The tie rod needs a lever on the wheel upright. Use the steering axis at wheel-centre height as datum, with x outboard and y forward.

The upright offers a flat steel plate whose inner face stands at x = 27. Stay behind y = -42, because the mirror-image side has an encoder there; the plate ends at y = -78. The tie rod's ball stud stands upright at x = -35, y = -100. It has a 1:8 taper, 12.2 mm at the small end, and enters from below; its ball lies 24 mm below wheel-centre height. Seen from the upright, the rod runs 7 degrees off x straight ahead, its outer end rearward, and up to 34 degrees at full lock.

Normal steering force is 2 kN at most. With one wheel jammed, the rod pushes or pulls with 4.1 kN. Outdoor use, 60 a year for this hand.

The ball hangs 24 mm below the arm, so the rod bends it sideways and through its thickness at once. That decides the material.

The arm is one flat plate, 10 mm thick, laser cut and welded to the upright along 30 mm, from y = -46 to -76. This uses most of the free strip behind the encoder.

At that root, with 4.1 kN in the rod at the worst angle, 28 degrees:
- in the plane, 260 N m on 1,500 mm³: 174 MPa
- through the thickness, 3.62 kN x 24 mm = 87 N m on 500 mm³: 174 MPa
- direct pull: 12 MPa

The sum is about 360 MPa. S355 just passes its yield point at one corner of the section; S235 would yield far deeper. Normal steering causes half as much. I accept this for a jammed wheel.

From the root the arm runs about 35 mm wide to the eye. The eye's taper is milled, wide end down, so that the stud seats from below.

The part in FreeCAD (millimetres):

```python
"""Steering arm. Front right and rear left. Its eye lies inboard of the steering axis, so that the inner wheel turns further."""

from math import sin, tan
import FreeCAD as App
import Part
from FreeCAD import Vector

KINGPIN_X = 425
WEB_X = 452
EAR_T = 10
TAPER, TAPER_SMALL = 1 / 8, 12.2  # seat of an M12 ball stud, 1:8
TAPER_LARGE = TAPER_SMALL + TAPER * EAR_T
TIE_OUTER = (390, -100)
UP, DOWN = Vector(0, 0, 1), Vector(0, 0, -1)


def outline(corners):
    """A face through corners (x, y), or (x, y, r) where they are rounded."""
    points, stops = [Vector(c[0], c[1], 0) for c in corners], []
    for k, p in enumerate(points):
        r = corners[k][2] if len(corners[k]) > 2 else 0
        if not r:
            stops.append((p,))
            continue
        u = (points[k - 1] - p).normalize()
        v = (points[(k + 1) % len(points)] - p).normalize()
        half = u.getAngle(v) / 2
        middle = p + (u + v).normalize() * (r / sin(half) - r)
        stops.append((p + u * (r / tan(half)), middle, p + v * (r / tan(half))))
    edges = []
    for a, b in zip(stops, [*stops[1:], stops[0]]):
        if len(a) > 1:
            edges.append(Part.Arc(*a).toShape())
        if (b[0] - a[-1]).Length > 1e-5:
            edges.append(Part.makeLine(a[-1], b[0]))
    return Part.Face(Part.Wire(edges))


def taper_seat(at, wide):
    """The seat of a ball stud; its wide end lies toward wide."""
    return Part.makeCone(TAPER_SMALL / 2, TAPER_LARGE / 2, EAR_T, at - wide * (EAR_T / 2), wide)


ARM_EYE = (TIE_OUTER[0] - KINGPIN_X, TIE_OUTER[1])

reach, (x, y) = WEB_X - KINGPIN_X, ARM_EYE
profile = outline([(reach, -46), (8, -46, 10), (x - 25, y + 2, 15), (x + 1, y - 26, 15), (reach, -76)])
profile.translate(DOWN * (EAR_T / 2))
arm = profile.extrude(UP * EAR_T)

result = arm.cut(taper_seat(Vector(x, y, 0), DOWN))
Part.show(result)
```
